Infrared range sensors look out through the white shell of a shop robot, and this part covers one of them and carries it. The shell is 3 mm thick with an outside radius of 191 mm. The opening is a trapezoid 23 mm wide, 40 mm high along one upright edge and 24 mm along the other, symmetrical about its horizontal middle, with 2 mm corners; the opening on the robot's other side is its mirror image. The sensor's board measures 28 x 12 mm and stands upright, with two 2.6 mm holes 20 mm apart about the opening's centre. Its lens stands 4.5 mm in front of the board. Splash water must stay out, and customers will knock against it. 2,000 a year.

Polycarbonate survives knocks, and a black grade that passes infrared hides the electronics. One moulding is both pane and sensor mount.

The pane fills the opening with a 0.3 mm seam and lies 0.15 mm below the shell's surface, so it looks flush and nothing catches on it. Behind the wall a flange 3 mm wider all round is bonded to the shell. That seals the joint, and the bond also has to carry an inward knock.

In front of the lens the pane is thinned to 1.65 mm, so that less light is lost. Two bosses, 20 mm apart, hold the board 9.5 mm behind the surface; the lens then stays 3.2 mm clear of the pane. Their 1.7 mm holes take small tapping screws.

Because the trapezoid is symmetrical about its middle, the same piece turned upside down fits the other side, and one tool is enough. The tool parts along the curved flange. Without draft the edges of pane, flange and recess, up to 2.9 mm deep, would scuff as they leave the tool, so they have 1 degree each: the pane narrows toward its face, which widens the seam there by only 0.05 mm, and flange and recess are drafted toward the rear half of the tool.

The model, in build123d:

```python
"""Corner window."""

import math
from build123d import *

WALL = 3
SEAM = 0.3
BOND = 0.05
DRAFT = 1
SLIGHT_DRAFT = 0.6
DRUM_R = 192
DRUM_FOOT = 28
CORNER_Z = 108
CORNER_W = 23
CORNER_HIGH = 40
CORNER_LOW = 24
SENSOR_DEEP = 9.5
SENSOR_PITCH = 20


def polar(r, angle):
    return r * math.cos(math.radians(angle)), r * math.sin(math.radians(angle))


CUT = Mode.SUBTRACT
ASIDE = Mode.PRIVATE
MIDDLE = ((0, 0),)


def slope(angle):
    return math.tan(math.radians(angle))


def level(z):
    return Plane.XY.offset(z)


def disc(plane, d, at=MIDDLE, bore=0):
    with BuildSketch(plane) as sketch:
        with Locations(*at):
            Circle(d / 2)
            if bore:
                Circle(bore / 2, mode=CUT)
    return sketch.sketch


def outline(plane, points, r=0):
    area = sum(x0 * y1 - x1 * y0 for (x0, y0), (x1, y1) in zip(points, [*points[1:], points[0]]))
    with BuildSketch(plane) as sketch:
        Polygon(*(points if area > 0 else points[::-1]), align=None)
        if r:
            fillet(sketch.vertices(), r)
    return sketch.sketch


def boss(d, z0, z1, at=MIDDLE, mode=Mode.ADD, draft=DRAFT):
    """Round bosses or cored holes, d across at z0 and narrowing toward z1."""
    with Locations(*[Location((x, y, z0), (0 if z1 > z0 else 180, 0, 0)) for x, y in at]):
        return Cone(d / 2, d / 2 - abs(z1 - z0) * slope(draft), abs(z1 - z0), align=(Align.CENTER, Align.CENTER, Align.MIN), mode=mode)


def holes(plane, d, at, depth):
    extrude(disc(plane, d, at), amount=depth, mode=CUT)


def drum_r(z):
    return DRUM_R - (z - DRUM_FOOT) * slope(SLIGHT_DRAFT)


def skin(r, outer, inner):
    """A curved layer between two depths under a wall of radius r that touches the plane z = 0."""
    with BuildPart() as layer:
        extrude(disc(Plane.XZ, 2 * (r - outer), [(0, -r)], 2 * (r - inner)), amount=60, both=True)
    return layer.part


def corner_outline(plane, more=0, side=1):
    w, lean = CORNER_W / 2 + more, (CORNER_HIGH - CORNER_LOW) / 2 / CORNER_W
    h = (CORNER_HIGH + CORNER_LOW) / 4 + more * math.hypot(1, lean)
    return outline(plane, [(-side * w, -h - lean * w), (side * w, lean * w - h), (side * w, h - lean * w), (-side * w, h + lean * w)], max(2 + more, 1))


shape = corner_outline
z = CORNER_Z
turn = 0

r, posts = drum_r(z), [polar(s * SENSOR_PITCH / 2, 90 + turn) for s in (1, -1)]
with BuildPart() as pane:
    # The pane leaves the front half of the tool, flange and recess the rear half; the seam is 0.3 at the flange
    add(extrude(shape(level(0), -SEAM - WALL * slope(DRAFT)), amount=-12, taper=-DRAFT, mode=ASIDE) & skin(r, 0.15, WALL + 1))
    add(extrude(shape(level(-WALL), 3), amount=-12, taper=DRAFT, mode=ASIDE) & skin(r, WALL + BOND, WALL + 1.6))
    add(extrude(shape(level(1), -2), amount=-12, taper=-DRAFT, mode=ASIDE) & skin(r, 1.8, 8), mode=CUT)
    boss(4.6, -1.7, -SENSOR_DEEP, posts)
    holes(level(-SENSOR_DEEP), 1.7, posts, SENSOR_DEEP - 2)

result = pane.part
```
